At a robot's wrist one block joins the bend axis (x) to the twist axis (z, toward the tool). They cross at the datum, and a pair of mitre gears turns the drive there.

- Fork: 62 mm gap, centred on x = 0. With the tool square to the forearm, a 5 mm pin through the +x side sets the bend axis to zero; it sits 40 mm from the datum toward the forearm and 13 mm away from the tool.
- Bend reducer, +x side: 62 mm body as far in as x = 20. Output face at x = 17 with a 42 mm pilot, eight M3 threads on 34 mm and a 3 mm dowel. Its grease enters through four 4 mm ways on 17 mm in that face.
- Trunnion, -x side: 42 mm spigot, 58 mm flange seated at x = -21, six M3 screws on 50 mm.
- Shaft carrier: 23 mm spigot, 37 mm flange seated at z = 41, four M3 screws on 30 mm.
- Tool unit, a strain wave reducer with the tool flange: seated at z = 53; a 50 mm ring enters 3 mm; four M4 screws on 44 x 46 mm; greased from behind the ring.
- Gears: 21.4 mm across, 20 mm from apex to back, greased.
- Peak bend torque 23 N m.
- Output: 1,000 a year.

Every neighbour sits in a round seat on one of two crossing axes. I therefore cast the block solid in A356 and bore all the room from three sides. Cores this small would save little metal, and their surfaces would be machined anyway. It is heat-treated to T6 for its small threads.

At 56 mm wide it runs 3 mm clear of the fork on each side. A 65 mm recess clears the reducer's body. Between output face and gear chamber stands a 5 mm wall; the eight M3 screws pass through it from inside the 42 mm chamber. At 3 kN each and friction of 0.15 they hold 8 × 3,000 × 0.15 × 0.017 = 61 N m against 23.

The outside is 47 mm in radius with flats cut at 45 mm. Front and rear flats take M6 grease ports into the chamber, and a 22 mm opening in the 5 mm wall passes the grease on to the bend reducer. A third port on the neck feeds the tool unit.

CAD program (build123d, mm):

```python
"""Wrist body. The origin is the datum where the axes cross, but the tool lies toward -z here: the brief's z = 53 is z = -53."""

import math
from collections import namedtuple
from functools import cache
from build123d import *

SIDE, FRONT, TOP = Plane.YZ, Plane.XZ, Plane.XY  # sketches in (y, z), (x, z) and (x, y); levels along +x, -y and +z
DRAFT = 1.2
LEAD = 0.5
Thread = namedtuple("Thread", "pitch core clear sink head key")
PIPE, UNION, GLAND = 9.7, 14, 25  # R 1/8, M14 x 1 and M25 x 1.5
THREADS = {3: Thread(0.5, 2.5, 3.4, 6.2, 5.5, 2.5), 4: Thread(0.7, 3.3, 4.5, 8, 7, 3), 5: Thread(0.8, 4.2, 5.5, 10, 8.5, 4), 6: Thread(1, 5, 6.6, 11, 10, 5),
           8: Thread(1.25, 6.8, 9, 14, 13, 6), 10: Thread(1.5, 8.5, 11, 17.5, 16, 8), 12: Thread(1.75, 10.2, 13, 20, 18, 10), 16: Thread(2, 14, 18, 26, 24, 14),
           PIPE: Thread(0.907, 8.8, 0, 0, 0, 5), UNION: Thread(1, 13, 14.5, 0, 0, 17), GLAND: Thread(1.5, 23.5, 0, 0, 0, 29), 32: Thread(1.5, 30.5, 0, 0, 0, 0)}
WRIST_DOWEL = (3, 8)
HOME_PIN = 5
WAVE_HUB = 42
WAVE_OUT = 20
WAVE_HUB_PCD = 34
WAVE_PILOT = 2
GREASE_BORE = 22
MINI_BODY = 50
MINI_SPLINE_T = 6
MINI_BACK = 5
LEDGE = 37
WRIST_R, WRIST_HALF, WRIST_NECK, WRIST_FOOT, WRIST_RECESS = 47, 28, 30, 53, 65
WRIST_FLAT, WRIST_FACETS = 45, (-36, 0, 36)
BLOCK_HOLES = (44, 46)
CHAMBER, CHAMBER_X, QUILL, QUILL_FLANGE, QUILL_PCD, MINI_AT = 42, (-21, 12), 23, (37, 4), 30, WRIST_FOOT - MINI_SPLINE_T / 2
TWIST_INLET = 46  # grease enters behind the wave generator, passes it and the flexspline, and leaves through the tool flange
BEND_HOME = (40, 13)
TRUNNION_PCD = 50
TWIST_SEAT = MINI_AT - MINI_BACK
QUILL_SEAT = TWIST_SEAT - QUILL_FLANGE[1]
CUT = Mode.SUBTRACT
ASIDE = Mode.PRIVATE


def polar(radius, degrees, at=(0, 0)):
    return at[0] + radius * math.cos(math.radians(degrees)), at[1] + radius * math.sin(math.radians(degrees))


def ring(pcd, count, start=None, at=(0, 0)):
    """A bolt circle; it straddles the axes unless start is given."""
    return [polar(pcd / 2, (180 / count if start is None else start) + 360 * k / count, at) for k in range(count)]


def corners(size, at=(0, 0)):
    return [(at[0] + a * size[0] / 2, at[1] + b * size[1] / 2) for a, b in ((-1, -1), (1, -1), (1, 1), (-1, 1))]


def outline(points):
    """A sketch through corners (a, b) or (a, b, radius)."""
    with BuildSketch() as sketch:
        with BuildLine():
            Polyline(*[p[:2] for p in points], close=True)
        make_face()
        for p in points:
            if len(p) > 2 and p[2]:
                fillet(sketch.vertices().sort_by_distance((p[0], p[1], 0))[0], p[2])
    return sketch.sketch.face()


def rounded(size, radius=0, at=(0, 0)):
    return outline([(*p, radius) for p in corners(size, at)])


def span(a0, a1, b0, b1, radius=0):
    return rounded((a1 - a0, b1 - b0), radius, ((a0 + a1) / 2, (b0 + b1) / 2))


def turned(plane, profile, at=(0, 0), mode=Mode.ADD):
    """Revolves a profile of (diameter, level) or (diameter, level, radius) about the plane's normal."""
    centre = plane.from_local_coords((*at, 0))
    half = Plane(centre, x_dir=plane.y_dir, z_dir=plane.x_dir) * outline([(p[0] / 2, *p[1:]) for p in profile])
    return revolve(half, Axis(centre, plane.z_dir), mode=mode)


def drafted(sketch, start, end, edge=0, draft=DRAFT):
    """A side sketch drawn along x with draft, and with its far edge rounded."""
    body = Solid.extrude_taper(sketch, (0, 0, abs(end - start)), draft)
    if edge:
        body = body.fillet(edge, body.faces().sort_by(Axis.Z)[-1].edges())
    return SIDE.offset(start) * (body if end > start else body.mirror(TOP))


def parted(sketch, sides, edge=0, parting=0):
    """The same, to both sides of a parting."""
    return drafted(sketch, parting, sides[0], edge).fuse(drafted(sketch, parting, sides[1], edge))


Holes = namedtuple("Holes", "plane level way points d depth thread thread_depth sink above through ream", defaults=(0, 0, 0, 0, False, 0))
Seat = namedtuple("Seat", "plane at d mouth floor")


def tapped(plane, level, way, points, size, depth, through=False):
    thread = THREADS[size]
    return Holes(plane, level, way, points, thread.core, depth if through else depth + 3 * thread.pitch, size, depth, through=through)


def bolted(plane, level, way, points, size, grip, above=0):
    """Clearance holes; the heads bear at the level, in counterbores that reach so far above it."""
    return Holes(plane, level, way, points, THREADS[size].clear, grip, sink=THREADS[size].sink if above else 0, above=above, through=True)


def plain(plane, level, way, points, d, depth):
    return Holes(plane, level, way, points, d, depth, through=True)


def reamed(plane, level, way, points, d, depth, through=False):
    return Holes(plane, level, way, points, d - (0.5 if d > 13 else 0.2), depth if through else depth + 1, 0, depth, through=through, ream=d)


def port(plane, level, way, at, depth, size=PIPE):
    """A grease way with the thread for its plug."""
    return Holes(plane, level, way, [at], THREADS[size].core, depth, size, min(depth, 10), through=True)


def spots(holes, lift=0):
    """The mouth of each hole, with z out of the work."""
    plane = holes.plane
    return [Plane(plane.from_local_coords((*p, holes.level + holes.way * lift)), x_dir=plane.x_dir, z_dir=plane.z_dir * holes.way).location for p in holes.points]


def drill(*groups):
    tools = []
    for h in groups:
        mouth = h.thread or h.ream or h.d
        profile = [(0, h.above), (h.sink, h.above), (h.sink, 0), (mouth, 0)] if h.sink else [(0, 1), (mouth, 1)]
        if 0 < h.thread_depth < h.depth:
            profile += [(mouth, -h.thread_depth), (h.d, -h.thread_depth)]
        profile += [(profile[-1][0], -h.depth), (0, -h.depth - (0 if h.through else h.d / 2 / math.tan(math.radians(70))))]
        tool = turned(TOP, profile, mode=ASIDE).solid()
        tools += [tool.moved(spot) for spot in spots(h)]
    add(tools, mode=CUT)


def bore(*seats):
    for s in seats:
        way = math.copysign(LEAD, s.floor - s.mouth)
        turned(s.plane, [(0, s.mouth - way), (s.d + 4 * LEAD, s.mouth - way), (s.d, s.mouth + way), (s.d, s.floor), (0, s.floor)], s.at, CUT)


BEND_FACE = LEDGE - WAVE_OUT
WRIST_HOLES = {
    "output": bolted(SIDE, CHAMBER_X[1], -1, ring(WAVE_HUB_PCD, 8), 3, BEND_FACE - CHAMBER_X[1]),
    "trunnion": tapped(SIDE, CHAMBER_X[0], -1, ring(TRUNNION_PCD, 6, 0), 3, 7),
    "block": tapped(TOP, -WRIST_FOOT, -1, corners(BLOCK_HOLES), 4, 14),
    "quill": tapped(TOP, -QUILL_SEAT, -1, ring(QUILL_PCD, 4), 3, 8),
    "inlet": port(FRONT, WRIST_FLAT, 1, (0, 0), WRIST_FLAT - 18, 6),
    "vent": port(FRONT, -WRIST_FLAT, -1, (0, 0), WRIST_FLAT - 18, 6),
    "J6 inlet": port(FRONT, WRIST_NECK, 1, (0, -TWIST_INLET), WRIST_NECK - MINI_BODY / 2 + 1, 6),
    "J5 grease": plain(SIDE, BEND_FACE, 1, [(0, 0)], GREASE_BORE, BEND_FACE - CHAMBER_X[1]),
    "dowel": reamed(SIDE, BEND_FACE, 1, [(WAVE_HUB_PCD / 2, 0)], WRIST_DOWEL[0], BEND_FACE - CHAMBER_X[1], True),
    "home": reamed(SIDE, WRIST_HALF, 1, [BEND_HOME], HOME_PIN, 8),
}
WRIST_SEATS = {
    "right recess": Seat(SIDE, (0, 0), WRIST_RECESS, WRIST_HALF, BEND_FACE + WAVE_PILOT),
    "output": Seat(SIDE, (0, 0), WAVE_HUB, BEND_FACE + WAVE_PILOT, BEND_FACE),
    "left recess": Seat(SIDE, (0, 0), WRIST_RECESS, -WRIST_HALF, CHAMBER_X[0]),
    "chamber": Seat(SIDE, (0, 0), CHAMBER, *CHAMBER_X),
    "spline": Seat(TOP, (0, 0), MINI_BODY, -WRIST_FOOT, -QUILL_SEAT),
    "quill": Seat(TOP, (0, 0), QUILL, -QUILL_SEAT, -16),
}


@cache
def wrist_skin(stock=0):
    with BuildSketch() as side:
        Circle(WRIST_R)
        add([span(WRIST_FLAT, 2 * WRIST_R, -WRIST_R, WRIST_R).rotate(Axis.Z, back + a) for back in (0, 180) for a in WRIST_FACETS], mode=CUT)
        add(span(-WRIST_NECK, WRIST_NECK, -WRIST_FOOT - 3, 0))
        fillet([v for v in side.vertices() if -WRIST_FOOT < v.Y < -WRIST_NECK], 10)
    with BuildPart() as part:
        add(parted(side.sketch.face(), (-WRIST_HALF - stock, WRIST_HALF + stock)))
        if not stock:
            split(bisect_by=TOP.offset(-WRIST_FOOT))
    return part.part


with BuildPart() as part:
    add(wrist_skin())
    bore(*WRIST_SEATS.values())
    drill(*WRIST_HOLES.values())

result = part.part
```
